This band covers the joint between a pool cleaner's hull and deck, hides eight screw heads that stand 13 mm above the rim, and keeps two hinge pins, ending 160.2 mm each side of the middle, from creeping out. Measured from the rim plane, which lies 140 mm above ground at the machine's middle and falls 6.3° forward, the hull's lip is 350 mm wide and runs from 173 mm behind to 174 mm ahead; 25.2 mm higher, the deck's wall is 290.8 mm wide and runs from 149.4 behind to 143.4 ahead, broken at the rear by a handle bar 138 mm wide, while a button 48 × 14.5 mm comes through the front, 129 to 143.5 mm above ground. The deck's ledge has ten openings of 7.8 × 2.9 mm, centred (across, forward) lengthways at (±108.7, 147) and (±98.7, -156.5), and crossways at (±158, -103.7), (±158, 21.4) and (±158, 106.4); it is 2.5 mm thick and slopes with the rim, its underside 2.8 mm below it, but round the crossways openings it rises in level bridges 2 mm thick, whose underside is 0.7 mm above the rim at the openings' rear edge; the band sits in sun and chlorine, must come off with a flat blade, and 40,000 are needed a year.

The band has to bridge from a wide lip to a narrower wall, so it is a sloping, curved shell, 25 mm high. It is injection moulded in ASA, which keeps its colour in the sun.

Ten tabs, 7 mm wide and 1.6 mm thick, hang into the ledge's openings and snap under it with barbs of 0.6 mm. Screws would show, and would have to come out before the screws beneath. Each barb has a 0.4 mm ramp on its holding side, so the tab lets go when the band is prised. Four notches 2.7 mm wide in the front edge take the blade. The four lengthways tabs have a level gap of 3.4 mm between barb and shoulder, because the ledge, 2.5 mm thick, falls 0.8 mm over a tab's width and needs 3.3 mm; with a gap of 2.9 mm the shoulder would strike it 0.4 mm too soon.

The rear is cut out for the handle bar, with 0.37 mm to spare each side at the foot; a cut 0.3 mm narrower each side would leave only 0.07 mm, which the scatter of the mouldings uses up. The button narrows outward and its hole widens, so the clearance grows from 0.4 mm at the top edge to 0.8 mm at the bottom; the hole has a sunk border 1.5 mm wide. The closed sides stand just outside the ends of the hinge pins and shut them in.

CAD program (CadQuery, mm):

```python
"""Rim trim. The origin is on the ground under the machine's middle; z is up, +y is forward."""

import math
import cadquery as cq


def sin(angle):
    return math.sin(math.radians(angle))


def cos(angle):
    return math.cos(math.radians(angle))


def tan(angle):
    return math.tan(math.radians(angle))


WALL = 2.5
DRAFT = 1
RIM_Z, TILT = 140, 6.3
RIM_EDGE = (175, -173, 174, 48, 1000)
FLANGE_TOP = -2.8
END_CLIPS, SIDE_CLIPS = [(110, 147), (100, -156.5)], [(158, y) for y in (-105, 20, 105)]  # trim clips of the right side
CLIP_W, CLIP_T, BARB, CLIP_RAMP, BRIDGE_H = 7, 1.6, 0.6, 0.4, 0.7
BAND = [(RIM_EDGE, 0.2), ((162.5, -163.5, 162, 39, 1050), 14), ((147, -151, 145, 28, 1100), 25.4)]
DECK_EDGE = (145.4, -149.4, 143.4, 26.4, 1100)
GAP = 0.4
BAR_HALF = 69
TRIM_NOTCHES, BEZEL_W, BEZEL_DEPTH = (53, 135), 1.5, 0.8
BUTTON_HALF = 24
BUTTON_Z = (129, 143.5)


def rim_z(y, h=0):
    return RIM_Z + h - y * tan(TILT)


def rim(h=0):
    """The workplane h above the rim."""
    return cq.Workplane(cq.Plane(origin=(0, 0, RIM_Z + h), xDir=(1, 0, 0), normal=(0, sin(TILT), cos(TILT))))


def under_rim(h):
    return rim(h).rect(600, 600).extrude(-200)


def plan(workplane, shape, inset=0):
    """An outline as a wire on a workplane."""
    half, rear, front, r, bow = shape[0] - inset, shape[1] + inset, shape[2] - inset, max(shape[3] - inset, 0.5), shape[4] and shape[4] - inset
    turn = math.degrees(math.asin((half - r) / (bow - r))) if bow else 0
    sag = (bow - r) * (1 - cos(turn)) if bow else 0
    outline = workplane.moveTo(half, front - r - sag)
    for s, end in ((1, front), (-1, rear)):
        y = end - s * (r + sag)
        corner = lambda side, angle: (s * side * (half - r + r * cos(angle)), y + s * r * sin(angle))
        outline = outline.threePointArc(corner(1, 45), corner(1, 90 - turn))
        outline = outline.threePointArc((0, end), corner(-1, 90 - turn)) if bow else outline.lineTo(*corner(-1, 90))
        outline = outline.threePointArc(corner(-1, 45), corner(-1, 0))
        outline = outline.lineTo(-s * half, (rear if s > 0 else front) + s * (r + sag))
    return outline.wire().val()


def loft(wires, ruled=False):
    return cq.Workplane(obj=cq.Solid.makeLoft(wires, ruled))


def leaning(shape, h0, h1, inset=0, draft=DRAFT):
    """An outline raised between two planes that fall with the rim; it narrows toward h1 by the draft."""
    return loft([plan(rim(h0), shape, inset), plan(rim(h1), shape, inset + abs(h1 - h0) * tan(draft))], ruled=True)


def block(x, y, z, draft):
    """A block over three ranges; it narrows from z[0] to z[1] by the draft."""
    length, width, e = x[1] - x[0], y[1] - y[0], abs(z[1] - z[0]) * tan(draft)
    return (
        cq.Workplane("XY", origin=(sum(x) / 2, sum(y) / 2, z[0]))
        .rect(length, width)
        .workplane(offset=z[1] - z[0])
        .rect(length - 2 * e, width - 2 * e)
        .loft(ruled=True)
    )


def about(middle, size):
    return middle - size / 2, middle + size / 2


def clip(at, root, catch, width=CLIP_W, grip=WALL + 0.1, ramp=0, reach=BARB):
    """A snap tab that hangs from root. Its notch, grip high above catch, faces +x; below it is the barb with its lead-in. With a ramp it can be prised off."""
    x, y = at
    back, barb, lean = x - CLIP_T, x + reach, abs(root - catch) * tan(0.7)
    side = [(back - lean, root), (back, catch), (back + 0.1, catch - 2.4), (x - 0.4, catch - 2.4), (barb, catch - ramp - 0.5), (barb, catch - ramp), (x, catch), (x, catch + grip), (barb, catch + grip), (barb + lean, root)]
    return (
        cq.Workplane("XZ", origin=(0, y, 0))
        .polyline(side)
        .close()
        .extrude(width, both=True)
        .intersect(block(about(x, 12), about(y, width + 2 * lean), (root + 1, catch - 3), 0.7))
    )


def band(t=0):
    """The sloping band round the top, t inside its face."""
    if not t:
        return loft([plan(rim(h), shape) for shape, h in BAND])
    return loft([plan(rim(h + past), shape, t * slant + past * run) for (shape, h), (past, run, slant) in zip(BAND, ((-4, 0.6, 1.2), (0, 0, 1.35), (1, 1.4, 1.5)))])


def button_outline(grow, y0, y1, draft):
    z0, z1 = BUTTON_Z
    shape = (BUTTON_HALF, z0, z1, (z1 - z0) / 2 - 0.3, 0)
    return loft(
        [
            plan(cq.Workplane("XZ", origin=(0, y0, 0)), shape, -grow),
            plan(cq.Workplane("XZ", origin=(0, y1, 0)), shape, -grow + abs(y1 - y0) * tan(draft)),
        ],
        ruled=True,
    )


def button_opening(end):
    """The button's hole in the trim, with a sunk border."""
    border = button_outline(0.3 + BEZEL_W, 147, end, -0.6).cut(band(BEZEL_DEPTH))
    return button_outline(0.3, 146, end, -0.6).union(border)


trim = (
    band()
    .cut(band(WALL))
    .cut(leaning(DECK_EDGE, 15, 30, -GAP - 0.2))
    .cut(block(about(0, 2 * BAR_HALF + GAP + 0.6), (-190, -135), (140, 200), DRAFT / 2))
)

# ten clips that snap into the deck's flange, and let go to a blade under the edge
tabs = [clip((x, y), rim_z(y, 24), rim_z(y, FLANGE_TOP) - 0.42, grip=WALL + 0.9, ramp=CLIP_RAMP) for x, y in END_CLIPS]  # the flange falls 0.8 over their width
tabs += [
    clip((0, 0), rim_z(y, 24), rim_z(y, BRIDGE_H) - 0.05, grip=2.1, ramp=CLIP_RAMP)
    .rotate((0, 0, 0), (0, 0, 1), -90)
    .translate((x, y, 0))
    for x, y in SIDE_CLIPS
]
tab_room = band(WALL / 2).union(under_rim(-2))
for tab in tabs:
    tab = tab.intersect(tab_room)
    trim = trim.union(tab).union(tab.mirror("YZ"))

trim = trim.cut(button_opening(175))

# in the front edge, for the blade that lifts the trim
for x in TRIM_NOTCHES:
    notch = block(about(x, 3), (150, 180), (115, 130), DRAFT).intersect(under_rim(1.8))
    trim = trim.cut(notch).cut(notch.mirror("YZ"))

result = trim
```
